- Main shell of a plug-in optical transceiver; 500,000 a year; 0 to 70 °C; shields 10 GHz.
- In mm: x back from the cage's stop, z up from the underside, y from centre.
- Cage: 13.55 x 8.55, to x 47.5; connector below from x 37.1, 11.9 wide, to z 5.5.
- LC plugs: y ±3.125, z 4.9, 4.69 square, catch x -3.7.
- Optics: same axes, 2.92 barrels, 4.2 flanges x 9.2–10; rings ahead, fork to x 10.9.
- Board: 11.7 wide, z 2.25–3.25; R0.7 notches x 31, y ±5.95.
- Laser pad: 4 square, x 14.25, y 3.125, z 0.95.
- Cover: seam z 7.5; toes x 7–8.5, z 6.4–7.2; M1.6 screw x 43.5.
- Collar: 0.05 sheet, x 0.2–5.95; fingers sink 0.5.
- Handle: 1 mm pins x -7.1, z 0.5; 0.65 arms, 13.9 overall.
- Latch: pivot x -3.4, z -0.5, 90 N; 1.4 spring x 6.1, z 0.75–5.75.

So many faces in one small shell, half a million times a year, point to hot-chamber zinc, nickel plated so that it conducts at every joint. I arrange the shape by die direction. The ports and the latch's channel open forward, the tub opens upward, and the latch's cavity, the spring's bore and the connector's tunnel open downward. Notches for the cover's toes and dimples for the handle open sideways. Only the screw and pin holes are drilled.

The tub is 12.1 wide, which leaves side walls of about 0.73. Its core has 0.6° of draft, but the ports only 0.25°, so that plugs don't rock. The wall behind the ports stays closed except for the barrels' saddles, which open upward so that the optics can be lowered in. Each slot is 3.02 wide at the axis and opens by 1.2° a side to 3.17 at z 8.55. If it were 3.02 only at the top, it would narrow to 2.89 just above the axis, 0.03 less than a barrel, which would also lock a core that draws upward. The retainer's tongues, 3.02 wide at z 7.8, fit the slots with 0.06 a side. Ribs at x 10.9 back the fork. Tapered keys, 0.03 tight, wedge the board's notches. If they ended on the ledges, they would overhang the bay under the board by 0.08, which would lock the tub's core, so their feet run on down to the bay's floor at z 0.7. The feet have the tub's 0.6° of draft; the keys' own 5° would carry them 0.04 out through the shell's sides. The latch's 90 N lands on the channel's closed end, a wall 0.8 thick.

The part in FreeCAD (millimetres):

```python
"""Body."""

import math

import FreeCAD as App
import Part
from FreeCAD import Vector

WIDTH, HEIGHT, LENGTH = 13.55, 8.55, 47.5
TUNNEL_X, TUNNEL_W, TUNNEL_Z = 37.1, 11.9, 5.5  # room for the host's connector
SEAM, EDGE = 7.5, 0.35
SLOPE_X, SLOPE_Z, LEAD_L, LEAD = 40, 1.6, 2, 0.2  # lead-in under the rear and on its sides
DRAFT, ROOT_R, GAP, PLAY, RUN = 0.6, 0.4, 0.05, 0.1, 0.15
TUB_W, FLOOR, WALL, CEILING, BRIDGE_X = 12.1, 0.7, 0.8, 7.8, 41.3
HORN_X, TOE_X, LUG_X, TOE_Z, TOE_H = 7.7, 7, 8.5, 6.4, 0.8
COVER_SLIDE = 0.8
CRUSH = 0.03
CHEEK_Y = 5.4
SCREW_X = 43.5
SCREW_D = 1.6
SCREW_HOLE = 1.8
NOSE_W, NOSE_BOTTOM, NOSE_TOP, STEP_X, BLOCK_X = 13.9, -1.4, 8.75, -2.5, -4.9
MOUTH_X, NOTCH_Z = -8.4, 2.95
PORT, PORT_PITCH, AXIS_Z = 4.69, 6.25, 4.9
PORTS = (PORT_PITCH / 2, -PORT_PITCH / 2)
KEY_W, EAR_W, LIP_GAP, PORT_DRAFT = 3.4, 4.6, 2.4, 0.25  # more draft would let the plugs rock
EAR_Z, LIP_Z, LIP_TOP, LIP_X = 8, 8.75, 9.4, -6.5
LIP_EDGE = 0.2  # chamfer under the bail's inside corners
CATCH_X, EAR_END = -3.7, -1.4
PORT_END = CATCH_X + 8.7
BARREL_D = 2.92
STRIP = 0.05
BEND_R = 0.5
NECK_X = 6.05
NIB_X, NIB_L, NIB_H = 5.1, 0.5, 1.3
RELIEF_X = 4.5
RELIEF = 0.5
LAP = 0.7
WELD_ROOM = 0.3
PIVOT_X = -7.1
PIVOT_Z = 0.5
PIN_D = 1
HUB_R = 1.15
FRONT_X, ARM_X, ARM_T, KNEE_Z = -8.5, -5, 0.65, 6.5
BAR_REAR = CATCH_X
BAIL_TOP = 10.5
BAIL_R = 0.7
PIN_BORE = PIN_D + GAP
ARM_Y = NOSE_W / 2 - ARM_T
FLANK_Y, LUG_Y = ARM_Y - PLAY, (3.7, 5.05)
CAM_R = 0.45
NUB_X, NUB_Z, NUB_R, NUB_BITE = -7.8, 7.3, 1.2, 0.04  # the detent
SILL_X, SILL_Z = PIVOT_X + CAM_R + PLAY, PIVOT_Z + HUB_R
POST_X = 2.5 + RUN
POST_L = 2.6
CAVITY_W = 6.3
WINDOW_X = (POST_X - 0.3, POST_X + POST_L + RUN)
ROCK_X, ROCK_Z, HEEL_R, WING_TOP = -3.4, -0.5, 0.3, 0.6  # the pivot lies below the cage's tab, so a pull holds the post out
BEAM_W = 4.4
TAIL_TOP = 0.75
CAVITY_X = -2.3
POCKET_X = -1.6
POCKET_Z = 1.92
SPRING_X = 6.1
SPRING_D = 1.4
SPRING_L = 5
BULKHEAD_X, FLANGE_X, FORK_X, RIB_X, HEADER_X = 7.6, 9.2, 10, 10.9, 16
TOSA_D = 5.6
CAN_X = 12.5
CARD_W = 9.2
CARD_Z = 2.25
BOARD_T = 1
BOARD_X = 17.5
LEDGE_W = 10.6
KEY_X = 31
KEY_R = 0.7
CHIP = 4
PAD_T = 1.5
PAD_R = 0.5
SQUEEZE = 0.35
BAY_Z = 1.4
TRACK_ROOM = 0.25
LASER_PAD = Vector((CAN_X + HEADER_X) / 2, PORTS[0], AXIS_Z - TOSA_D / 2 + SQUEEZE - PAD_T)

X, Y, Z = Vector(1, 0, 0), Vector(0, 1, 0), Vector(0, 0, 1)
PLANES = {"XY": (X, Y, Z), "XZ": (X, Z, Y), "YZ": (Y, Z, X)}
TURN = App.Rotation(Vector(1, 1, 1), 120)  # takes X to Y, Y to Z and Z to X


def span(u0, u1, v0, v1, w0, w1, draft=0, plane="XY"):
    """A block from edge to edge at w0, which narrows towards w1 by its draft, or widens if that is negative."""
    inset = abs(w1 - w0) * math.tan(math.radians(draft))
    (low, i), (high, j) = sorted([(w0, 0), (w1, inset)])
    block = Part.makeWedge(
        v0 + i, low, u0 + i, u0 + j, v0 + j,
        v1 - i, high, u1 - i, u1 - j, v1 - j,
    )
    block.Placement = App.Placement(Vector(), TURN if plane == "XY" else TURN * TURN)
    return block


def strip(x0, x1, width, z0, z1, draft=0):
    """The same, centred on the X axis."""
    return span(x0, x1, -width / 2, width / 2, z0, z1, draft)


def prism(path, w0, w1, plane="XZ"):
    """A block from w0 to w1 across a plane. Its closed outline runs to each (u, v), or by an arc through (u, v, ...) to (..., u, v)."""
    u_dir, v_dir, w_dir = PLANES[plane]

    def place(u, v):
        return u_dir * u + v_dir * v + w_dir * w0

    edges = []
    last = place(*path[-1][-2:])
    for point in path:
        end = place(*point[-2:])
        if len(point) == 4:
            edges.append(Part.Arc(last, place(*point[:2]), end).toShape())
        else:
            edges.append(Part.makeLine(last, end))
        last = end
    return Part.Face(Part.Wire(edges)).extrude(w_dir * (w1 - w0))


def pair(shape):
    """The shape and its mirror image on the other side of the part."""
    return [shape, shape.mirror(Vector(), Y)]


def edges_along(shape, axis):
    """The edges that run along an axis."""
    return [e for e in shape.Edges if abs(e.tangentAt(e.FirstParameter).dot(axis)) > 0.999]


def floor_edges(bay):
    """The edges of a bay's floor, from front to rear."""
    floor = min(bay.Faces, key=lambda f: f.CenterOfMass.z)
    return sorted(floor.Edges, key=lambda e: e.CenterOfMass.x)


def flared(size, radius, amount, draft):
    """A square core with round corners, which widens from its base."""
    grow = abs(amount) * math.tan(math.radians(draft))
    c = size / 2 - radius
    wires = []
    for r, z in (radius, 0), (radius + grow, amount):
        arcs = [
            Part.makeCircle(r, Vector(x, y, z), Z, 90 * i, 90 * (i + 1))
            for i, (x, y) in enumerate([(c, c), (-c, c), (-c, -c), (c, -c)])
        ]
        edges = []
        for i, arc in enumerate(arcs):
            edges += [Part.makeLine(arcs[i - 1].Vertexes[-1].Point, arc.Vertexes[0].Point), arc]
        wires.append(Part.Wire(edges))
    return Part.makeLoft(wires, True, True)


def arm_recesses():
    """Room in the nose for the bail's arms and inside corners."""
    rear = ARM_X + RUN
    flanks = prism([
        (-FLANK_Y, NOSE_BOTTOM), (FLANK_Y, NOSE_BOTTOM),
        (FLANK_Y, LIP_TOP - LIP_EDGE), (FLANK_Y - LIP_EDGE, LIP_TOP), (FLANK_Y, LIP_TOP),
        (FLANK_Y, BAIL_TOP), (-FLANK_Y, BAIL_TOP),
        (-FLANK_Y, LIP_TOP), (LIP_EDGE - FLANK_Y, LIP_TOP), (-FLANK_Y, LIP_TOP - LIP_EDGE),
    ], 0, FRONT_X, "YZ")
    # the arc leaves the arm's rear upright
    dx, dz = BAR_REAR + RUN - rear, BAIL_TOP - KNEE_Z
    half = math.atan2(dx, dz)
    r = math.hypot(dx, dz) / (2 * math.sin(half))
    return prism([
        (FRONT_X, NOSE_BOTTOM), (rear, NOSE_BOTTOM), (rear, KNEE_Z),
        (rear + r * (1 - math.cos(half)), KNEE_Z + r * math.sin(half), BAR_REAR + RUN, BAIL_TOP),
        (FRONT_X, BAIL_TOP),
    ], -NOSE_W, NOSE_W).cut(flanks)


def rear_lead_in():
    """Two wedges that narrow the rear of body and cover."""
    return pair(prism(
        [(LENGTH - LEAD_L, WIDTH / 2), (LENGTH, WIDTH / 2 - LEAD), (LENGTH, WIDTH / 2)],
        0, HEIGHT, "XY",
    ))


def front_cores():
    """The two ports with their latch slots, and the channel for the latch's wings."""
    # the spring keeps the heels on the floor
    channel = strip(FRONT_X + HEEL_R, ROCK_X + HEEL_R, 2 * LUG_Y[0], ROCK_Z - HEEL_R, WING_TOP + PLAY)
    cores = [channel.makeFillet(HEEL_R, edges_along(channel, Y))]
    for y in PORTS:
        port = flared(PORT, 0.3, FRONT_X - PORT_END, PORT_DRAFT)
        port.Placement = App.Placement(Vector(PORT_END, y, AXIS_Z), TURN)
        end = max(port.Faces, key=lambda f: f.CenterOfMass.x)
        cores.append(port.makeFillet(0.1, end.Edges))
        for width, z0, z1 in (KEY_W, AXIS_Z, EAR_Z + GAP), (EAR_W, EAR_Z, LIP_Z), (LIP_GAP, EAR_Z + GAP, BAIL_TOP):
            cores.append(span(y - width / 2, y + width / 2, z0, z1, CATCH_X, FRONT_X, -PORT_DRAFT, "YZ"))
    return cores


def lower_cores():
    """The latch's cavity, the pocket that its tail rises into, the spring's bore and the connector's tunnel"""
    bore_r, bore_h = SPRING_D / 2 + GAP, SPRING_L + TAIL_TOP
    spring_bore = Part.makeCone(
        bore_r + bore_h * math.tan(math.radians(2.5)), bore_r, bore_h, Vector(SPRING_X, 0, 0)
    )
    return [
        strip(BLOCK_X, CAVITY_X + 1, BEAM_W + 2 * RUN, SILL_Z + RUN, NOSE_BOTTOM, -DRAFT),
        strip(CAVITY_X, 0, CAVITY_W, SILL_Z + RUN, NOSE_BOTTOM, -DRAFT),
        strip(POCKET_X, WINDOW_X[1], BEAM_W + 2 * RUN, POCKET_Z, NOSE_BOTTOM, -DRAFT),
        strip(0, SPRING_X, SPRING_D + 2 * RUN, POCKET_Z, NOSE_BOTTOM, -DRAFT),
        spring_bore,
        strip(TUNNEL_X + GAP, LENGTH + 1, TUNNEL_W, TUNNEL_Z, 0, -DRAFT),
    ]


def hook_notches():
    """The blind notches in the side walls; the cover's toes slide freely under the horns over them."""
    front, rear = TOE_X - PLAY, LUG_X + COVER_SLIDE + PLAY
    bottom, top = TOE_Z - PLAY, TOE_Z + TOE_H + GAP
    y = GAP - TUB_W / 2
    notch = prism(
        [(front, bottom), (rear, bottom), (rear, HEIGHT), (HORN_X, HEIGHT), (HORN_X, top), (front, top)],
        y, y - 1,
    )
    corners = [e for e in edges_along(notch, Y) if e.CenterOfMass.z < SEAM]
    return pair(notch.makeFillet(0.3, corners))


def nose_block():
    """The nose from the side, with the rounded bar that carries on the bail's line."""
    dx, dz = LIP_X - MOUTH_X - 0.8, LIP_Z - EAR_Z
    bulge = math.tan((math.atan2(dz, dx) - math.atan(0.15)) / 2) / 2
    nose = prism([
        (LIP_X, LIP_Z),
        (LIP_X - dx / 2 + bulge * dz, LIP_Z - dz / 2 - bulge * dx, MOUTH_X + 0.8, EAR_Z),
        (MOUTH_X, EAR_Z), (MOUTH_X, NOTCH_Z), (SILL_X, NOTCH_Z), (SILL_X, SILL_Z),
        (BLOCK_X, SILL_Z), (BLOCK_X, NOSE_BOTTOM), (0, NOSE_BOTTOM), (0, NOSE_TOP), (STEP_X, NOSE_TOP),
        (STEP_X, BAIL_TOP), (BAR_REAR, BAIL_TOP), (BAR_REAR, LIP_TOP), (LIP_X, LIP_TOP),
    ], -NOSE_W / 2, NOSE_W / 2)
    for corner in Vector(MOUTH_X, 0, EAR_Z), Vector(LIP_X, 0, LIP_TOP):
        edge = min(nose.Edges, key=lambda e: e.CenterOfMass.distanceToPoint(corner))
        nose = nose.makeFillet(0.4, [edge])
    bar_ends = [e for e in edges_along(nose, X) if e.CenterOfMass.z > BAIL_TOP - 0.01]
    return nose.makeFillet(BAIL_R, bar_ends)


def body_casting():
    # Shell, with a horn at each front corner
    body = prism([
        (NECK_X, 0), (SLOPE_X, 0), (LENGTH - 0.1, SLOPE_Z), (LENGTH, SEAM),
        (HORN_X, SEAM), (HORN_X, HEIGHT), (NECK_X, HEIGHT),
    ], -WIDTH / 2, WIDTH / 2)
    body = body.makeChamfer(EDGE, [
        e for e in body.Edges
        if abs(e.CenterOfMass.y) > 1 and not SLOPE_Z < e.CenterOfMass.z < HEIGHT - GAP
    ])

    # Neck under the collar, with a nib on each side; its reliefs under the fingers and the lap's weld
    for x0, x1, inset in (0, RELIEF_X, STRIP + RELIEF), (RELIEF_X, NECK_X, STRIP):
        neck = strip(x0, x1, WIDTH - 2 * inset, inset, HEIGHT - inset)
        body = body.fuse(neck.makeFillet(BEND_R, edges_along(neck, X)))
    body = body.cut(strip(RELIEF_X, NECK_X, 2 * (LAP + PLAY), HEIGHT - 2 * STRIP - WELD_ROOM, HEIGHT))
    nib_r = NIB_L / 2 - GAP
    nib_end = NIB_H / 2 - PLAY
    low, high = HEIGHT / 2 - nib_end, HEIGHT / 2 + nib_end
    nibs = prism([
        (NIB_X, low, NIB_X + nib_r, low + nib_r), (NIB_X + nib_r, high - nib_r),
        (NIB_X, high, NIB_X - nib_r, high - nib_r), (NIB_X - nib_r, low + nib_r),
    ], -WIDTH / 2 - GAP, WIDTH / 2 + GAP)
    body = body.fuse(nibs)

    # Nose
    body = (
        body.fuse(nose_block())
        .cut(strip(BAR_REAR, STEP_X, PORT_PITCH, NOSE_TOP, BAIL_TOP))
        .cut(arm_recesses())
    )
    lug = prism([
        (BLOCK_X, SILL_Z), (PIVOT_X, SILL_Z),
        (PIVOT_X - HUB_R, PIVOT_Z, PIVOT_X, PIVOT_Z - HUB_R),
        (BLOCK_X, PIVOT_Z - HUB_R),
    ], -LUG_Y[0], -LUG_Y[1])
    body = body.fuse(pair(lug))

    # Windows over the ports
    for z, end, width in (EAR_Z, EAR_END, EAR_W), (AXIS_Z, PORT_END - GAP, KEY_W):
        for y in PORTS:
            body = body.cut(span(CATCH_X, end, y - width / 2, y + width / 2, z, BAIL_TOP, -DRAFT))

    # Tub, with cheeks behind the notches, ribs behind the retainer, a seat for the laser's pad, and ledges and wedging keys for the board
    tub = strip(BULKHEAD_X - GAP, TUNNEL_X + 1, TUB_W, SEAM, CARD_Z, DRAFT)
    for x0, x1 in (NECK_X, FORK_X - RUN), (RIB_X, RIB_X + WALL):
        for y0, y1 in (CHEEK_Y, TUB_W), (-TUB_W, -CHEEK_Y):
            tub = tub.cut(span(x0, x1, y0, y1, SEAM, CARD_Z, -DRAFT))
    front_bay = strip(BULKHEAD_X + PLAY, BOARD_X + 1, LEDGE_W, CARD_Z, BAY_Z, 2)
    front_bay = front_bay.makeFillet(ROOT_R, floor_edges(front_bay)[:1])
    board_bay = strip(BOARD_X, TUNNEL_X - WALL, LEDGE_W, CARD_Z, FLOOR, 2)
    board_bay = board_bay.makeFillet(ROOT_R, floor_edges(board_bay)[::3])
    body = (
        body.cut(strip(NECK_X, HORN_X, TUB_W, SEAM, HEIGHT))
        .cut(tub)
        .cut(strip(TUNNEL_X, BRIDGE_X, TUB_W, SEAM, TUNNEL_Z, DRAFT))
        .cut(front_bay)
        .cut(board_bay)
        .cut(strip(TUNNEL_X - WALL - 1, TUNNEL_X + 1, CARD_W, CARD_Z - TRACK_ROOM, CARD_Z))
        .cut(flared(CHIP + PLAY, PAD_R, PAD_T, 2).translated(LASER_PAD))
    )
    # the keys, with their feet down into the bay's floor
    key_y, key_r = TUB_W / 2 - PLAY, KEY_R + CRUSH
    key_h, foot_h = BOARD_T + 0.5, CARD_Z - FLOOR + GAP
    key = Part.Face(Part.makePolygon([
        Vector(KEY_X, key_y + r, CARD_Z + z)
        for r, z in (
            (0, -foot_h),
            (key_r + foot_h * math.tan(math.radians(DRAFT)), -foot_h),
            (key_r, 0),
            (key_r - key_h * math.tan(math.radians(5)), key_h),
            (0, key_h),
            (0, -foot_h),
        )
    ])).revolve(Vector(KEY_X, key_y, 0), Z, 360)
    body = body.fuse(pair(key))

    # Bulkhead and cheeks rise to the cover; saddles for the barrels
    rise = (
        strip(NECK_X, HORN_X, TUB_W, SEAM, CEILING)
        .fuse(strip(NECK_X, FORK_X - RUN, TUB_W - 2 * GAP, SEAM, CEILING))
        .cut(strip(BULKHEAD_X - GAP, FORK_X, 2 * CHEEK_Y, SEAM, CEILING))
    )
    body = body.fuse(rise)
    saddle_r, saddle_h = (BARREL_D + PLAY) / 2, HEIGHT - AXIS_Z
    mouth = saddle_r + saddle_h * math.tan(math.radians(2 * DRAFT))  # wider than the axis, to let the barrels in
    for y in PORTS:
        saddle = prism([
            (y - saddle_r, AXIS_Z),
            (y, AXIS_Z - saddle_r, y + saddle_r, AXIS_Z),
            (y + mouth, HEIGHT), (y - mouth, HEIGHT),
        ], PORT_END - PLAY, FLANGE_X - PLAY, "YZ")
        body = body.cut(saddle)

    body = body.cut(front_cores()).cut(lower_cores()).cut(hook_notches()).cut(rear_lead_in())
    # set back so that they draw the bail to its stop
    dimple = Part.makeSphere(NUB_R, Vector(NUB_X + GAP, FLANK_Y - NUB_BITE + NUB_R, NUB_Z))
    return body.cut(pair(dimple))


pin_bore = Part.makeCylinder(PIN_BORE / 2, NOSE_W, Vector(PIVOT_X, -NOSE_W / 2, PIVOT_Z), Y)

screw_top = Vector(SCREW_X, 0, SEAM)
screw_bore = Part.makeCylinder(SCREW_D / 2, SEAM - TUNNEL_Z, screw_top, Vector(0, 0, -1))
countersink = Part.makeCone(SCREW_HOLE / 2, 0, SCREW_HOLE / 2, screw_top, Vector(0, 0, -1))

result = body_casting().cut(screw_bore).cut(countersink).cut(pin_bore).removeSplitter()
Part.show(result)
```
